A 35 kg drone lands on grass with up to 4 g on two unsprung main wheels, so its port leg must both carry 687 N and absorb the touchdown. Take the middle of the mounting bolts on the nacelle's flat underside as datum: four M6 screws form a rectangle 61 mm fore and aft by 64 mm across, and the seat supports the leg out to 58 mm outboard. The wheel's 8 mm axle stud lies 110.5 mm forward and 291 mm down, its collar bears on a vertical face 316 mm outboard, and the wheel's mid-plane is 26 mm beyond that. Four legs of this hand are needed a year.

A strip that bends is spring and leg in one, with no slider to fill with mud. I laser-cut it from 6.35 mm 7075-T6 sheet and bend it twice by 45°, so that it leaves the seat flat and ends vertical at the axle.

The greatest moment is at the seat's outboard edge: 687 N × 284 mm = 195 N m. There the strip is 97 mm wide, which gives 195,000 / (97 × 6.35² / 6) = 299 MPa. The moment falls towards the wheel, so the strip tapers to 56 mm and the whole length works as a spring.

The straight part sweeps forward to reach the axle. This twists the root, adding about 58 MPa of shear. Both bends have a 51 mm inside radius, eight times the thickness. This hard alloy cracks in tight bends, and handbooks ask for about eight times the thickness when sheet of this gauge is bent cold; a 40 mm radius would be only 6.3 times, 11 mm too tight. The foot is rounded about its 8.4 mm axle hole.

CAD program (CadQuery, mm):

```python
"""Left leg. X runs aft, y to starboard, z up; the middle of the mounting bolts on the seat is at (148.5, 20, -84).

It is drawn for the starboard side, and mirrored at the end."""

from math import cos, radians, sin
import cadquery as cq

DATUM = 450  # the wing's datum plane above the bottom of the main wheels
LEG_T, LEG_R, LEG_ROOT, LEG_FOOT = 6.35, 51, (100, 197), (10, 66)  # the bends' inside radius is eight times the thickness, for cold bending
LEG_Z, LEG_PAD, LEG_ANGLE, LEG_OUT = -84, (-72, 38), 45, 296
LEG_BOLTS, LEG_BOLT_D, LEG_CORNER = [(x, y) for x in (118, 179) for y in (-52, 12)], 6.6, 8
WHEEL_D = 150
AXLE_X = sum(LEG_FOOT) / 2
AXLE_Z = WHEEL_D / 2 - DATUM
AXLE_D = 8
X, Y = cq.Vector(1, 0, 0), cq.Vector(0, 1, 0)


def block(x, y, z):
    """A box feature between three pairs of coordinates."""
    return cq.Workplane("XY", origin=(x[0], y[0], z[0])).box(x[1] - x[0], y[1] - y[0], z[1] - z[0], centered=False)


LEG_SLOPE = (LEG_OUT - LEG_T - LEG_R - LEG_PAD[1]) / cos(radians(LEG_ANGLE))  # the straight between the bends
LEG_KNEE = cq.Vector(0, LEG_PAD[1], LEG_Z - LEG_T - LEG_R)  # centres of the two bends
LEG_ANKLE = LEG_KNEE + cq.Vector(0, cos(radians(LEG_ANGLE)), -sin(radians(LEG_ANGLE))) * LEG_SLOPE


def bend(centre, way, ends, angle):
    """A bend of sheet about an axis along x, starting off along way and turning down."""
    return (
        cq.Workplane(cq.Plane(centre, X, way * -1))
        .moveTo(sum(ends) / 2, LEG_R + LEG_T / 2)
        .rect(ends[1] - ends[0], LEG_T)
        .revolve(angle, (0, 0, 0), (-1, 0, 0))
    )


down = (LEG_ANKLE - LEG_KNEE).normalized()
outward = X.cross(down)

pad = block(LEG_ROOT, LEG_PAD, (LEG_Z - LEG_T, LEG_Z)).edges("|Z and <Y").fillet(LEG_CORNER)
slope = (
    cq.Workplane(cq.Plane(LEG_KNEE + outward * LEG_R, X, outward))
    .polyline([(LEG_ROOT[0], 0), (LEG_ROOT[1], 0), (LEG_FOOT[1], LEG_SLOPE), (LEG_FOOT[0], LEG_SLOPE)])
    .close()
    .extrude(LEG_T)
)
axle = cq.Workplane("XZ", origin=(AXLE_X, LEG_OUT, AXLE_Z))

leg = (
    pad.union(bend(LEG_KNEE, Y, LEG_ROOT, LEG_ANGLE))
    .union(slope)
    .union(bend(LEG_ANKLE, down, LEG_FOOT, 90 - LEG_ANGLE))
    .union(block(LEG_FOOT, (LEG_OUT - LEG_T, LEG_OUT), (AXLE_Z, LEG_ANKLE.z)))
    .union(axle.circle((LEG_FOOT[1] - LEG_FOOT[0]) / 2).extrude(LEG_T))
    .cut(axle.circle((AXLE_D + 0.4) / 2).extrude(LEG_T))
    .cut(cq.Workplane("XY", origin=(0, 0, LEG_Z)).pushPoints(LEG_BOLTS).circle(LEG_BOLT_D / 2).extrude(-LEG_T))
)

result = leg.mirror("XZ")
```
